Behind a robot wrist's two motors, their drive board sits in a bay that needs a removable lid, 20 a year. From the bay's centre, the lid's recess is 66 × 82 mm with 5 mm corners and 5 mm deep, around an opening of 60 × 76 mm with 12 mm corners, and M3 threads lie at (±28.5, ±36.5). The lid carries and cools the 58 × 73 mm board, which has M3 holes on 44 × 59 mm and a 52 × 13 mm thermal pad centred 12 mm to one side, to be squeezed from 3.5 to 3 mm; a neighbour sweeps past about 1 mm from the housing's rear corners, so nothing may stand out in use, yet a technician must be able to pull the lid from its snug recess.

This lid is a heat sink and a board carrier as much as a closure, so it is milled from 6061.

The plate is 65.6 × 81.6 × 5 mm. It fills the recess flush with 0.2 mm of play a side, and its four M3 screws are countersunk. Four lands, 3 mm high, enter the opening with 0.1 mm a side. They carry the board and set the pad's squeezed height. The board's threads in them are blind.

A flush lid gives fingers no hold. A tapped and countersunk M3 hole, 15 mm off centre, takes a short screw that is flush in use. Backed out a few turns, it becomes a knob to pull the lid by. It sits on the side that the thermal pad leaves free, so the screw doesn't cut into the pad. With its screw out, the hole also vents the bay.

The model, in CadQuery:

```python
"""Wrist cover. Closes the body's back and carries the board. Its vent screw, backed out, is the knob that draws it from its seat"""

import cadquery as cq

PITCH = {2: 0.4, 3: 0.5, 4: 0.7, 5: 0.8, 6: 1, 8: 1.25, 10: 1.5}
CORE = {2: 1.6, 3: 2.5, 4: 3.3, 5: 4.2, 6: 5, 8: 6.8}
CLEARANCE = {2: 2.4, 3: 3.4, 4: 4.5, 5: 5.5, 6: 6.6, 8: 9, 10: 11}
SUNK_HEAD = 2.24                                                # ISO 10642, times the thread
LAND_T = 3
BOARD_SCREW = 3
BOARD_GRIP = 4.4
LAND_MARGIN, LAND_PLAY = 4.5, 0.2
RIM_SCREW = 3
BAY = dict(                             # the board's room, behind both motors
    room=(60, 76), room_r=12, cover=(66, 82), cover_r=5, cover_t=5, screws=(57, 73), vent_at=(0, -15),
    board_holes=(44, 59))


def corners(x, y):
    return [(sx * x / 2, sy * y / 2) for sx, sy in ((1, 1), (-1, 1), (-1, -1), (1, -1))]


def facing_up(z):
    return cq.Workplane("XY", origin=(0, 0, z))


def facing_down(z):
    return cq.Workplane(cq.Plane(origin=(0, 0, z), xDir=(1, 0, 0), normal=(0, 0, -1)))


def tap_depth(d, grip):
    return grip + 2 * PITCH[d]


def lands():
    """The four lands on a cover's inside; z = 0 is the cover's outer face."""
    size = tuple(w - LAND_PLAY for w in BAY["room"])
    ways = tuple(w - 2 * LAND_MARGIN for w in BAY["board_holes"])
    base = facing_up(BAY["cover_t"])
    return (
        base.rect(*size).extrude(LAND_T)
        .edges("|Z").fillet(BAY["room_r"])
        .cut(facing_up(BAY["cover_t"]).rect(ways[0], 2 * size[1]).extrude(LAND_T))
        .cut(facing_up(BAY["cover_t"]).rect(2 * size[0], ways[1]).extrude(LAND_T))
    )


WRIST_COVER = tuple(w - 2 * LAND_PLAY for w in BAY["cover"])

cover = (
    cq.Workplane("XY")
    .rect(*WRIST_COVER).extrude(BAY["cover_t"])
    .edges("|Z").fillet(BAY["cover_r"])
    .union(lands())
)

# cover screws and vent screw
cover = (
    cover.copyWorkplane(facing_down(0))
    .pushPoints(corners(*BAY["screws"]))
    .cskHole(CLEARANCE[RIM_SCREW], SUNK_HEAD * RIM_SCREW, 90, depth=BAY["cover_t"])
    .pushPoints([BAY["vent_at"]])
    .cskHole(RIM_SCREW, SUNK_HEAD * RIM_SCREW, 90, depth=BAY["cover_t"])
)

# board screws. Threads are plain, at their major diameter.
board_depth = tap_depth(BOARD_SCREW, BOARD_GRIP)
cover = (
    cover.copyWorkplane(facing_up(BAY["cover_t"] + LAND_T))
    .pushPoints(corners(*BAY["board_holes"]))
    .hole(BOARD_SCREW, board_depth)
    .pushPoints(corners(*BAY["board_holes"]))
    .hole(CORE[BOARD_SCREW], board_depth + 2 * PITCH[BOARD_SCREW])
)

result = cover
```
